Current of 63 A, and 7 kA for a short time, passes from a cable clamp into the arc chamber of a rotary switch through a stationary contact, which two moving bars grip. From the rotor's axis and the mounting face, the bars are 7 mm wide, have 1 mm bevels along the edges that meet the contact, reach 20 mm out and wait 2.4 mm apart, between 23.6 and 26 mm forward; they swing in sideways, stop 25° past the pole's centreline, and the sprung rear one can yield 1 mm, while their carrier sweeps a radius of 9.2 mm and floats up to 0.9 mm back and 0.5 mm forward. The contact, made 320,000 times a year, lies on a seat 23 mm forward with an M2.5 thread 7.5 mm beside the centreline and 31 mm out, passes a wall 26.4 to 28.6 mm out through a slot 0 to 10.8 mm beside the centreline, and ends in a clamp 12.5 mm wide inside and 12 mm long, which presses with about 3 kN at 40.5 mm out.

The bars must climb onto a blade thicker than the gap between them. The blade is 3 mm thick and parts them by 0.6 mm, within the 1 mm allowed. Its leading edge is bevelled on both faces over 3 mm, down to 1.8 mm, so it enters the 2.4 mm gap. There it lies 23.6 to 25.4 mm forward, 0.6 mm clear of the front bar but flush with the rear one. As the carrier floats, the front bar can stand 0.9 − 0.6 = 0.3 mm in its way, or the rear one 0.5 mm, so the 1 mm bevels of both bars lead it in. The blade's bevels run to 22 mm out, beyond the bars' tips.

Copper carries the current, and silver plating keeps the touching faces from oxidising. The smallest section is 6.6 x 3 − 2 x 0.9 = 18 mm², so 63 A gives 3.5 A/mm².

The blade begins 11 mm out, about 3 mm clear of the carrier. It stands 4 to 10.6 mm beside the centreline, where the bars stop, but the cable is central. Outside the wall the contact therefore widens to 16 mm, which joins the blade to an 11 mm tail and leaves room for the screw.

This flat shape is blanked from strip. The 2.7 mm hole is drilled, as it is narrower than the strip is thick.

The part in build123d (millimetres):

```python
"""Fixed contact. X runs sideways from the pole's centreline, Y outward from the rotor's axis,
and Z forward from the seat, which is 23 mm in front of the mounting face."""

from build123d import *

GAP = 0.1
CHAMBER_Y = 26.4
PARTITION_T = 2.2
BLADE_X = (4, 10.6)
BLADE_Y = 11
BLADE_T = 3
HAUNCH_X = 2
TAIL_W, TAIL_Y, COLLAR_Y, BEVEL_W, BEVEL_T, BEVEL_Y = 11, 48, 34.2, 3, 0.6, 22
CONTACT_SCREW = (7.5, 31)
CONTACT_HOLE = 2.7


def discs(d, *places):
    with BuildSketch() as sketch:
        with Locations(*(places or [(0, 0)])):
            Circle(d / 2)
    return sketch.sketch


def outline(*corners, r=0):
    anticlockwise = sum(a[0] * b[1] - a[1] * b[0] for a, b in zip(corners, corners[1:] + corners[:1])) > 0
    with BuildSketch() as sketch:
        Polygon(*(corners if anticlockwise else corners[::-1]), align=None)
        if r:
            fillet(sketch.vertices(), r)
    return sketch.sketch


def prism(sketch, start, end, plane=Plane.XY, mode=Mode.ADD):
    """Straight extrusion between two offsets of a plane."""
    add(extrude(plane.offset(start) * sketch, end - start, dir=plane.z_dir, mode=Mode.PRIVATE), mode=mode)


def pierce(sketch, start, end, plane=Plane.XY):
    prism(sketch, start, end, plane, Mode.SUBTRACT)


(near, far), tail, shoulder = BLADE_X, TAIL_W / 2, CHAMBER_Y + PARTITION_T + 2 * GAP
with BuildPart() as contact:
    prism(outline((near, BLADE_Y), (far, BLADE_Y), (far, COLLAR_Y), (tail, COLLAR_Y), (tail, TAIL_Y), (-tail, TAIL_Y),
                  (-tail, shoulder), (HAUNCH_X, shoulder), (near, shoulder - PARTITION_T), r=BLADE_T / 2), 0, BLADE_T)
    pierce(discs(CONTACT_HOLE, CONTACT_SCREW), 0, BLADE_T)
    for z, way in ((0, 1), (BLADE_T, -1)):  # entry bevels
        pierce(outline((near, z), (near + BEVEL_W, z), (near, z + way * BEVEL_T)), -BEVEL_Y, 1 - BLADE_Y, Plane.XZ)

result = contact.part
```
